Design the inner half of a control box; a separate hood closes it. We build 400 a year. Datum: the lower front pillar on the machine's side frame; places are (rearward, up).

Four M6 pillars carry the box: (0, 0), (99, 0), (0, 128) and (85, 128). An earth wire passes through a 9 mm grommet hole at (50, 131).

On the wall inside go a 180 x 105 mm circuit board, centred at (102, 64) on six standoffs, and a mains filter at (135, -23) on two M4 studs 72 mm apart.

The front needs six 12 mm controls, a 7 mm potentiometer and a 45 mm square timer that reaches 92 mm back. The rear needs a breaker, two 12 mm sockets, a 20 mm motor socket, an M16 cord gland and an earth stud. Controls stand out up to 27 mm, and work turns 65 mm in front of the datum. Fitters need open access for wiring.

All parts that are wired together belong on one piece, so mounting wall, front and rear panel form a single U of 1.5 mm DC01, laser-cut, folded and painted. Paint is kept off the inside round the earth stud, so that its toothed washer meets bare steel. Side, top and bottom stay open for the fitter.

The U is 243 mm long, 197 mm high and 98.5 mm deep. Its front panel stands 30 mm ahead of the datum. With 27 mm of controls that makes 57 mm, which clears the turning work by 8 mm. That is no room for a hand, which needs about 100 mm: work wide enough to pass in front of the panel can trap fingers on a switch. With the mode switch at AUTO, a button on this panel starts the table, so the work sets off with the hand still there. At FOOT the table turns only while the pedal is held down. Setting the panel back can't cure this: even level with the datum pillar, whose screw must stay inside the box, the controls would leave only 65 - 27 = 38 mm. So a label on the front says: turn work that passes this panel only at FOOT, and take your foot off the pedal before you reach for the panel. It measures 90 x 20 mm and is glued between the two rows of controls, which stand 45 mm apart. It protects only those who follow it.

Each panel ends in a 20 mm lip, folded inward, with two holes for clinch nuts that take the hood's screws. The lips also stiffen the panels' free edges. They are folded first, while the sheet is still flat enough to reach.

The laser cuts every opening before folding: 12.5 mm for controls, a 45.5 mm square for the timer, and 20.5 and 16.5 mm for motor socket and gland.

CAD program (build123d, mm):

```python
"""Box chassis. Right wall, at z = 0, with the front panel at +x, the rear panel at -x and a lip on each for the hood.

The origin is the middle of that wall's outer face, with y up; the datum pillar lies at x = 91.5, y = -51.
The places listed below are in the machine's own axes (x to the right, y rearward, z up), where that pillar is at y = -15, z = 117.

Paint: inside the rear panel, a spot 12 across round the earth stud's hole stays bare.
Label: 90 x 20, glued to the painted front panel midway between the two rows of controls. It reads:
"Turn work that passes this panel only at FOOT. Take your foot off the pedal before you reach for the panel."
"""

from build123d import *

CLEAR = {3: 3.2, 4: 4.5, 5: 5.5, 6: 6.6, 8: 9, 10: 10.5}
SHEET, SHEET_R = 1.5, 1.5
BOX_RIGHT, BOX_W, BOX_FRONT, BOX_L, BOX_Z, BOX_H = -195, 100, -45, 243, 168, 197
LIP = 20
LIP_SHORT = 3
HOOD_SCREW_IN = 12
HOOD_SCREW_Z = 75
SPACERS = [(-15, 117), (84, 117), (-15, 245), (70, 245)]  # (y, z)
FRAME_EARTH = (35, 248)
GROMMET = (5, 9, 13)
PANEL_X, PANEL_PITCH, TOP_ROW, SECOND_ROW = BOX_RIGHT - BOX_W / 2, 25.5, 232, 187
LAMP, RESET, POWER = [(PANEL_X + k * PANEL_PITCH, TOP_ROW) for k in (-1, 0, 1)]
MODE, LOCK, REVERSE = [(PANEL_X + k * PANEL_PITCH, SECOND_ROW) for k in (-1, 0, 1)]
KNOB, TIMER = (PANEL_X, 151), (PANEL_X, 110)
PANEL_HOLE, KNOB_HOLE, TIMER_HOLE = 12.5, 7.5, 45.5  # the timer takes the 45 mm cut-out of IEC 61554
CORD, BREAKER, EARTH = (PANEL_X - 20, 95), (PANEL_X + 20, 95), (PANEL_X - 20, 125)  # rear panel
PEDAL_SOCKET, WELDER_SOCKET, MOTOR_SOCKET = (PANEL_X - 20, 200), (PANEL_X - 20, 165), (PANEL_X - 10, 240)
CORD_HOLE, MOTOR_HOLE, CLINCH_HOLE, STANDOFF_HOLE, STUD_HOLE = 16.5, 20.5, 5.4, 4.2, 4
BOARD_HOLES = (85, 95)
BOARD_AT = (87, 181)
FILTER_PITCH = 72
FILTER_AT = (120, 94)
BOARD_KEY = 20  # one screw stands in from its corner, so the board fits one way only
BOX_Y = BOX_FRONT + BOX_L / 2
LOW = (Align.CENTER, Align.CENTER, Align.MIN)


def through(points, d, plane=Plane.XY):
    with BuildSketch(plane) as holes:
        with Locations(*points):
            Circle(d / 2)
    return holes.sketch


def channel(plane, width, height, wall, radius, lip=0):
    """Section of bent sheet that lies on its back, with or without lips turned inward."""
    tall = height if lip else height + 2 * (wall + radius)
    with BuildSketch(plane) as section:
        with Locations((0, tall / 2)):
            RectangleRounded(width, tall, radius + wall)
            RectangleRounded(width - 2 * wall, tall - 2 * wall, radius, mode=Mode.SUBTRACT)
        with Locations((0, height - wall * bool(lip))):
            Rectangle(width - 2 * lip, tall, align=(Align.CENTER, Align.MIN), mode=Mode.SUBTRACT)
    return section.sketch


CHASSIS_DEPTH = BOX_W - SHEET
HOOD_SCREWS = [(a * (BOX_L / 2 - HOOD_SCREW_IN), b * HOOD_SCREW_Z) for a in (-1, 1) for b in (-1, 1)]
BOARD_SCREWS = [(a * BOARD_HOLES[0] + BOARD_KEY * (a == b == -1), b * BOARD_HOLES[1] / 2) for a in (-1, 0, 1) for b in (-1, 1)]
FILTER_STUDS = [(FILTER_AT[0] + side * FILTER_PITCH / 2, FILTER_AT[1]) for side in (-1, 1)]
WALL_HOLES = [((BOX_Y - y, z - BOX_Z), d) for (y, z), d in [(at, CLEAR[6]) for at in SPACERS] + [(FRAME_EARTH, GROMMET[1])] + [(at, STUD_HOLE) for at in FILTER_STUDS]]
WALL_HOLES += [((BOX_Y - BOARD_AT[0] + a, BOARD_AT[1] - BOX_Z + b), STANDOFF_HOLE) for a, b in BOARD_SCREWS]
FRONT_HOLES = [(at, PANEL_HOLE) for at in (LAMP, RESET, POWER, MODE, LOCK, REVERSE)] + [(KNOB, KNOB_HOLE)]
REAR_HOLES = [(at, PANEL_HOLE) for at in (BREAKER, PEDAL_SOCKET, WELDER_SOCKET)] + [(CORD, CORD_HOLE), (MOTOR_SOCKET, MOTOR_HOLE), (EARTH, STUD_HOLE)]


def on_panel(at):
    """A place on the front or rear panel, as height and depth in the chassis."""
    return at[1] - BOX_Z, BOX_RIGHT - at[0]


with BuildPart() as chassis:
    extrude(channel(Plane.XZ, BOX_L, CHASSIS_DEPTH, SHEET, SHEET_R, LIP), BOX_H / 2, both=True)
    with Locations(*[(0, side * BOX_H / 2, CHASSIS_DEPTH - SHEET - SHEET_R) for side in (-1, 1)]):
        Box(BOX_L, 2 * LIP_SHORT, LIP, align=LOW, mode=Mode.SUBTRACT)
    for at, d in WALL_HOLES:
        extrude(through([at], d), SHEET, mode=Mode.SUBTRACT)
    extrude(through(HOOD_SCREWS, CLINCH_HOLE, Plane.XY.offset(CHASSIS_DEPTH)), -SHEET, mode=Mode.SUBTRACT)
    for side, holes in ((1, FRONT_HOLES), (-1, REAR_HOLES)):
        with BuildSketch(Plane.YZ.offset(side * BOX_L / 2)):
            for at, d in holes:
                with Locations(on_panel(at)):
                    Circle(d / 2)
            if side > 0:
                with Locations(on_panel(TIMER)):
                    Rectangle(TIMER_HOLE, TIMER_HOLE)
        extrude(amount=-side * SHEET, mode=Mode.SUBTRACT)

result = chassis.part
```
